- Joins a lead to the heating element of a braking resistor, and passes its pull to the element's mica frame. One left and one right: 40,000 a year.
- Datum: x outward from the lead's centreline, y towards the lead end from the bottom of an open bay, z up from the frame's face.
- Frame leg: x = 7.5 to 14.5, with 2 mm rivets at (11, 3) and (11, 8).
- Lead: 1.35 mm² copper along x = 0, above the face.
- Wire to join: 0.35 mm nichrome on top at (4.5, 5.5), or on the other side 0.4 mm nickel underneath at (5, 2.5 to 6.6).
- Pull 89 N along y; 1 A steady, 4.25 A peak.
- Stay 7 mm from the winding (y = -7.1) and the end plate (y = 19), and below z = 3.5 (2.4 at x = 14).
- Dry sand at 230 °C or more.

The lead pulls 11 mm inside the rivets, so the bridge is a flat arm that must not turn or tear. I stamp it from 0.4 mm stainless 304, which stands the heat and welds to nichrome and nickel. Through the rivet holes the pull gives 89 x 11 / 5.9 = 166 MPa, under the 205 MPa at which 304 yields cold.

Steel conducts poorly, but the path is short: 0.00073 x 4.5 / 4.4 = 0.7 milliohm.

The whole inner edge, 11 mm long, is curled into a barrel, which leaves room for a crimp and a spot weld behind it. Its 1.5 mm bore has 1.77 mm² for the 1.35 mm² conductor. The curl stops at 300°, 0.2 mm above the arm, so the conductor can't slip out.

The 2.2 mm holes keep 1.9 mm of steel to the nearest edges. The bridge ends 8 mm short of the end plate, and is symmetrical, so one progressive die makes left and right.

The part in build123d (millimetres):

```python
"""Weld bridge. The crimp's dents in the barrel are left out.

Here x runs along the lead from the bridge's mid-length (the brief's y = 5.5), and y runs outward (the brief's x).
"""

from build123d import *

RIVET_HOLE = 2.2
RIVET_X, RIVET_PITCH = 21.5, 5
LEAD_X = 10.5
BRIDGE_W, BRIDGE_L, BRIDGE_T, BRIDGE_R = 14, 11, 0.4, 1
BARREL_D, BARREL_CURL = 1.5, 300  # crimp barrel for the conductor, which holds 135 N
TERMINAL_HOLES = [(k * RIVET_PITCH / 2, RIVET_X - LEAD_X) for k in (-1, 1)]
curl_w = BRIDGE_L
curl_z = BRIDGE_T + BARREL_D / 2
angle = BARREL_CURL

with BuildPart() as plate:
    with BuildSketch() as outline:
        Rectangle(BRIDGE_L, BRIDGE_W, align=(Align.CENTER, Align.MIN))
        fillet(outline.vertices().group_by(Axis.Y)[-1], BRIDGE_R)
        with Locations(*TERMINAL_HOLES):
            Circle(RIVET_HOLE / 2, mode=Mode.SUBTRACT)
    extrude(amount=BRIDGE_T)
    with BuildSketch(Plane.XZ):
        Rectangle(curl_w, BRIDGE_T, align=(Align.CENTER, Align.MIN))
    revolve(axis=Axis((0, 0, curl_z), (-curl_z, 0, 0)), revolution_arc=angle)

result = plate.part
```
